- A pallet stacker's support leg ends in a rocker with two load rollers. This part is the pivot the rocker swings on, 4.2 degrees each way.
- Datum: the middle of the leg.
- The leg's two cheeks are 15 mm thick, with inner faces 55 mm either side of the middle and reamed 20 mm holes.
- The rocker's two side plates are 8 mm thick, with 20 mm holes, centred 50.5 mm either side of the middle.
- An M8 set screw comes down from above at the middle. Its tip ends 9 mm above the pivot's axis and must keep the part in place.
- The fork closes round the leg, with its inner faces 75 mm either side of the middle.
- Worst load: 15 kN on one rocker, when the laden truck leans fully on one leg.
- Dust and grit from warehouse floors.
- 400 a year.

Half of the 15 kN passes from each rocker plate to the cheek beside it. The centres are 12 mm apart, so the pin is bent with 7.5 kN x 12 mm = 90 N m, constant from plate to plate.

I turn it from C45 bar, 19.95 mm in diameter, which slides into the reamed holes and lets the rocker swing. It is 140 mm long, flush with the cheeks' outer faces, so the fork passes with 5 mm to spare on each side. The ends are chamfered to find the four holes in turn.

A groove at mid-length, 9 mm wide and 18 mm at its root, takes the tip of the set screw and stops the pin from wandering out. It is also the weakest section: 90 N m on 573 mm³ gives 157 MPa, which C45 bears. A flat would hold too, but the groove needs no clocking at assembly and is cut in the same turning. Blackening gives light protection without changing the fit.

CAD program (build123d, mm):

```python
"""Rocker pin."""

from build123d import *

def rectangle(u0, u1, v0, v1, radius=None):
    return [(u, v, radius) if radius else (u, v) for u, v in ((u0, v0), (u1, v0), (u1, v1), (u0, v1))]


LEG_WIDTH = 110
CHEEK_T = 15
AXLE_D = 20


def outline(points, plane=Plane.XY):
    """A closed sketch through (u, v) corners; a third number rounds that corner."""
    with BuildSketch() as sketch:
        with BuildLine():
            Polyline(*[p[:2] for p in points], close=True)
        make_face()
        for u, v, radius in [p for p in points if len(p) == 3]:
            fillet(sketch.vertices().sort_by_distance((u, v, 0))[0], radius)
    face = sketch.face()
    return plane * (face if face.normal_at().Z > 0 else -face)


def turned(profile, mode=Mode.ADD):
    """Revolves (radius, z) corners about z."""
    revolve(outline(profile, Plane.XZ), Axis.Z, mode=mode)


PIN_HALF = LEG_WIDTH / 2 + CHEEK_T
ROCKER_PIN_OUTSIDE = [(AXLE_D / 2 - 1, -PIN_HALF), (AXLE_D / 2 - 0.025, 1 - PIN_HALF), (AXLE_D / 2 - 0.025, PIN_HALF - 1), (AXLE_D / 2 - 1, PIN_HALF)]
ROCKER_PIN_GROOVE = (AXLE_D - 2, -4.5, 4.5)  # for the tip of the set screw


def lathe_body(outside, bore=None, grooves=()):
    turned([*outside, *reversed(bore or [(0, outside[0][1]), (0, outside[-1][1])])])
    for root, z0, z1 in grooves:
        turned(rectangle(root / 2, 200, z0, z1), Mode.SUBTRACT)


with BuildPart() as part:
    lathe_body(ROCKER_PIN_OUTSIDE, grooves=[ROCKER_PIN_GROOVE])

result = part.part
```
